This is the core of a prosthetic fingertip, four to a hand and 1,200 a year. The middle joint's axis is the datum, with x to the tip and z to the back. A 3 mm axle turns in two bronze bushes, 4 mm outside and 1.6 long, one at either side. The finger's side plates leave 10.7 mm between them, and a cover behind the joint keeps 5.6 mm from the axis. Two links bend the tip by a 2 mm pin, which must be held at 4 mm radius, 33 degrees below x, and each pulls with about 80 N in a pinch and up to 230 N in a stalled fist. A soft silicone cap, about 17 wide, 14 high and ending at x 42, is stretched on and must not pull off. The tip presses with 15 N at its end, outdoors and in light rain.

The core needs accurate holes at one end and a grip for rubber at the other. I mill it from 7075, as every gram at a fingertip counts, and ream the holes.

It is 10.5 mm wide, 0.1 a side less than the room between the plates. Round the joint it is a barrel of 5.3 mm radius, 0.3 clear of the cover. The bush bore is 4 mm and the pin's hole 2 mm, with 0.8 mm of metal round the pin.

From the barrel a flat blade, 5.2 mm thick, runs into the cap. 15 N about 35 mm out bend it with only 11 MPa, so its thickness serves the rubber more than strength. The blade ends in a round that stands 0.45 mm proud above and below, and the stretched cap catches behind it. The back of that round slopes by only 24 degrees, which wet rubber can ride over, so the cap is also bedded in RTV silicone on primed metal. The core stops at x 37, which leaves 5 mm of silicone at the tip. Inside corners have a radius of about 2 mm, so ordinary cutters reach them.

The model, in CadQuery:

```python
"""Tip segment."""

import math
import cadquery as cq

CORE_W = 10.5
BARREL_R, TIP_BEND = 5.3, 12
BLADE_Z, BLADE_T, BLADE_END, BLADE_BARB = 0.4, 5.2, 34, 0.45  # core of the cap
CORNER_R = 2.1  # inside corners of the finger's pieces
BUSH_D = 4
PIN_D = 2
CRANK_R = 4
CRANK_ANGLE = 45
LINK_EYE = 1.8


def polar(radius, angle, about=(0, 0)):
    return about[0] + radius * math.cos(math.radians(angle)), about[1] + radius * math.sin(math.radians(angle))


CRANK = polar(CRANK_R, TIP_BEND - CRANK_ANGLE)


def tangent_angles(a, ra, b, rb):
    """Directions from the centres of two rounds to their left and right common tangent."""
    way, spread = math.degrees(math.atan2(b[1] - a[1], b[0] - a[0])), math.degrees(math.acos((ra - rb) / math.dist(a, b)))
    return way + spread, way - spread


def inside_corner(about, radius, side, way, corner):
    """Ends, on a round and on the blade's flat, of the arc that fills the corner between them.

    side: 1 for the blade's top, -1 for its bottom; way: 1 for a corner right of the round, -1 for left.
    """
    flat = BLADE_Z + side * BLADE_T / 2
    rise = flat + side * corner - about[1]
    run = way * math.sqrt((radius + corner) ** 2 - rise**2)
    share = radius / (radius + corner)
    return (about[0] + run * share, about[1] + rise * share), (about[0] + run, flat)


_, right = tangent_angles((0, 0), BARREL_R, CRANK, LINK_EYE)
end, end_r = (BLADE_END, BLADE_Z), BLADE_T / 2 + BLADE_BARB

crank_round, crank_flat = inside_corner(CRANK, LINK_EYE, -1, 1, CORNER_R - 0.05)
lower_round, lower_flat = inside_corner(end, end_r, -1, -1, CORNER_R)
upper_round, upper_flat = inside_corner(end, end_r, 1, -1, CORNER_R)
barrel_round, barrel_flat = inside_corner((0, 0), BARREL_R, 1, 1, CORNER_R - 0.05)

result = (
    cq.Workplane("XZ")
    .moveTo(*polar(BARREL_R, right))
    .lineTo(*polar(LINK_EYE, right, CRANK))
    .tangentArcPoint(crank_round, relative=False)
    .tangentArcPoint(crank_flat, relative=False)
    .lineTo(*lower_flat)
    .tangentArcPoint(lower_round, relative=False)
    .tangentArcPoint(upper_round, relative=False)
    .tangentArcPoint(upper_flat, relative=False)
    .lineTo(*barrel_flat)
    .tangentArcPoint(barrel_round, relative=False)
    .tangentArcPoint(polar(BARREL_R, right), relative=False)
    .close()
    .moveTo(0, 0)
    .circle(BUSH_D / 2)
    .moveTo(*CRANK)
    .circle(PIN_D / 2)
    .extrude(CORE_W / 2, both=True)
)
```
